A switch under the robot's traverse carriage must report that the arms stand over the mould. Design the fixed target that it reads. Datum: the beam's flat top is z = 0, x = 0 is its middle, and y = 0 is the switch's sensing centre with the carriage at its mould position. The inductive switch looks down from z = 16 at x = -64. It has a 12 mm face, a 5 mm range, and travels along y. The signal must start at y = -20 and last to the end of travel at 90, then through 5 mm of overrun and 25 mm of shock absorber stroke. Guide blocks pass at x = -70 and an absorber holder at x = -58, both low enough to hit anything outside the gap between them. The beam's wall is 5 mm steel. There is no load but vibration, and some oil mist. 200 a year.

The target must be steel for an inductive switch, and it has to live in a 12 mm lane between moving parts. A 9 mm wide bar in the middle of that lane leaves 1.5 mm each side. That is narrower than the switch's face, so I keep it close: 14 mm high leaves a 2 mm gap against a 5 mm range.

The length follows from the signal. 90 + 5 + 25 = 120, which is where the switch's centre stands with the absorber fully pressed in. A bar that ended there would be 6 mm too short: half of the switch's 12 mm face would see no steel, and the signal might drop. So the bar runs from y = -20 to 126, 146 mm in all.

Bright S235 flat isn't stocked 9 mm thick, but 14 x 9 is a stock size of bright key steel. That is C45, which the switch reads just as well, so the bar is made of it: sawn to length, it needs only its screw holes. Two M3 screws, at y = -12 and 112, go into threads in the beam's wall. Their heads sink 4.5 mm, so nothing stands up towards the switch. The bar is blackened, because paint would eat into the side clearance.

CAD program (build123d, mm):

```python
"""Mould zone cam. The guide blocks pass it on one side, and the absorber holder on the other.

Here x = 0 is the middle of the bar, which lies at x = -64 on the beam; y and z are as in the brief.
"""

from build123d import *

UP = (0, 0, 1)
REAR = (0, 1, 0)
ROOT = (1, 0, 0)
CLEAR = {3: 3.4, 4: 4.5, 5: 5.5, 6: 6.6, 8: 9, 10: 11, 12: 13.5}
HEAD = {3: 5.5, 4: 7, 5: 8.5, 6: 10, 8: 13, 10: 16, 12: 18}
CAM_W = 9
CAM_H = 14  # 14 x 9 is a stock size of bright key steel, C45
CAM_SCREW = 3
CAM_SINK = 4.5
MOULD_ZONE = (-20, 120)  # where the switch's centre may stand
SWITCH_FACE = 12


def at(x, y, z, up=UP, along=None):
    """A place whose z points up and whose x points along."""
    return Location(Plane((x, y, z), x_dir=along or (REAR if abs(Vector(up).X) > 0.5 else ROOT), z_dir=up))


def block(x0, x1, y0, y1, z0, z1, mode=Mode.ADD):
    with Locations(((x0 + x1) / 2, (y0 + y1) / 2, (z0 + z1) / 2)):
        Box(abs(x1 - x0), abs(y1 - y0), abs(z1 - z0), mode=mode)


def drill(points, way, d, depth):
    """Holes into a face that looks that way."""
    with Locations(*[at(*p, way) for p in points]):
        Cylinder(d / 2, depth, align=(Align.CENTER, Align.CENTER, Align.MAX), mode=Mode.SUBTRACT)


def counterbore(points, way, m, sink, depth):
    drill(points, way, CLEAR[m], depth)
    drill(points, way, HEAD[m] + 0.8, sink)


def cam_screws(zone):
    count = 2 + (zone[1] - zone[0]) // 400
    return [zone[0] + 8 + (zone[1] - zone[0] - 16) * i / (count - 1) for i in range(count)]


zone = MOULD_ZONE

with BuildPart() as cam:
    block(-CAM_W / 2, CAM_W / 2, zone[0], zone[1] + SWITCH_FACE / 2, 0, CAM_H)  # reaches the far edge of the switch's face with the absorber fully pressed in
    counterbore([(0, y, CAM_H) for y in cam_screws(zone)], UP, CAM_SCREW, CAM_SINK, CAM_H)

result = cam.part
```
